- Ends an air bellows on a therapy glove and passes its thrust to the cloth. There is one at each end of five bellows, so 300,000 a year.
- Datum: the outer face of the last fold, on the bellows' axis; distances run away from the folds. The axis is 11.5 mm above the cloth.
- The bellows' neck, once a stopper has spread it from inside, is up to 12.4 mm across and ends at 10.8 mm.
- The stopper's flange is 13.5 mm across and lies from 11.0 to 12.2 mm, at the fingertip 0.8 mm further out. It comes in from behind, and on some copies an air tube leaves it there.
- The folds are 18.5 mm across and leave 2.25 mm over the cloth.
- The next digit's axis slants in, to 17 mm away at 12 mm from the datum.
- Thrust: 17.4 N on the flange, away from the folds; under vacuum about 8 N the other way.
- Fixed before the bellows is fitted: at the fingertip to flat cloth, at the other end to a spring steel strip 0.8 mm thick. The strip is bonded to the cloth, has the same stitch holes and runs on under the folds, where it is stitched down again. Heights over the cloth count from the strip there.

The thrust acts 11.5 mm above the cloth, so it tries to tip this block. Its sole therefore runs 2.7 mm beyond the head at both ends, with a row of four stitch holes in each. The rows are 14.7 mm apart, so tipping loads one row with 17.4 x 11.5 / 14.7 = 13.6 N, or 3.4 N a stitch. On the steel strip the thrust acts 12.3 mm above the cloth, which makes it 14.6 N, or 3.6 N a stitch, at most: the strip's stitches further on take a share.

The head is a 16 mm square with R 4.5 corners, 12 mm long, which leaves over 1.5 mm to its neighbour at the rear corners. Its bore is 12.6 mm at the narrow end, clear of the spread neck, and opens toward the folds.

A recess behind, 13.7 mm across and 1.2 mm deep, takes the flange. Pressure pushes the flange out of it, so the glue carries the load: 17.4 N on 51 mm² of rim is 0.34 MPa. Under vacuum the step holds.

It is moulded in ABS, which bonds well, along the bore, with a side core for the stitch holes. One shape serves both ends.

The part in CadQuery (millimetres):

```python
"""Anchor. The block at each end of an actuator: the bellows' neck goes in from the front, the stopper from behind.

The origin is on the sole's underside, below the bellows' axis; y points to the folds, z away from the cloth.
The brief's datum lies at y = 1.79, z = 11.5, and at the fingertip at y = 2.55; its distances run towards -y.
"""

import cadquery as cq

AXIS_H = 11.5  # bellows axis over the cloth
STOPPER_FLANGE = (13.5, 1.2)
CLIP_L = 3.2  # half of it is the y of the head's front face
FOOT_W, SOLE_W, SOLE_T, SOLE_OVER = 3.4, 12, 1.4, 2.7  # the sole stands out before and behind its head, for the needle
STITCH_D, STITCH_PITCH, STITCHES = 1.2, 2.8, 4  # in each of a sole's two rows
ANCHOR_L, ANCHOR_W, ANCHOR_R = 12, 16, 4.5
ANCHOR_BORE = 12.6  # at its narrow end: it clears the neck on its stopper
PLAY, LEAD_IN, DRAFT = 0.1, 0.3, 1  # a side; draft in degrees, of which this part's outside takes 0.6


def stitch_holes(behind, ahead):
    """A row of holes behind a head and one before it, both open to the needle."""
    rows = (behind - SOLE_OVER / 2, ahead + SOLE_OVER / 2)
    points = [((k - (STITCHES - 1) / 2) * STITCH_PITCH, y) for k in range(STITCHES) for y in rows]
    return cq.Workplane("XY", origin=(0, 0, -1)).pushPoints(points).circle(STITCH_D / 2).extrude(SOLE_T + 1)


def anchor_bore():
    """The bore about the bellows' axis, with the stopper flange's seat at its back."""
    r = ANCHOR_BORE / 2
    seat_r = STOPPER_FLANGE[0] / 2 + PLAY
    return (
        cq.Workplane("XY", origin=(0, CLIP_L / 2 - ANCHOR_L, AXIS_H))
        .polyline([
            (0, 0),
            (seat_r, 0),
            (seat_r, STOPPER_FLANGE[1]),
            (r, STOPPER_FLANGE[1]),
            (r + 0.12, ANCHOR_L - LEAD_IN),
            (r + 0.12 + LEAD_IN, ANCHOR_L),
            (0, ANCHOR_L),
        ])
        .close()
        .revolve(360, (0, 0, 0), (0, 1, 0))
    )


front = CLIP_L / 2
taper = DRAFT * 0.6

outline = cq.Sketch().rect(ANCHOR_W, ANCHOR_W).vertices().fillet(ANCHOR_R)
head = cq.Workplane("XZ", origin=(0, front, AXIS_H)).placeSketch(outline).extrude(ANCHOR_L, taper=taper)

# the foot runs from within the sole into the head
foot = (
    cq.Workplane("XZ", origin=(0, front, (SOLE_T + AXIS_H / 2) / 2))
    .rect(FOOT_W, AXIS_H / 2)
    .extrude(ANCHOR_L, taper=taper)
)

sole_behind = (
    cq.Workplane("XZ", origin=(0, front, SOLE_T / 2))
    .rect(SOLE_W, SOLE_T)
    .extrude(ANCHOR_L + SOLE_OVER, taper=taper)
)
sole_ahead = (
    cq.Workplane("ZX", origin=(0, front, SOLE_T / 2))
    .rect(SOLE_T, SOLE_W)
    .extrude(SOLE_OVER, taper=taper)
)

result = (
    head.union(foot)
    .union(sole_behind)
    .union(sole_ahead)
    .cut(anchor_bore())
    .cut(stitch_holes(front - ANCHOR_L, front))
)
```
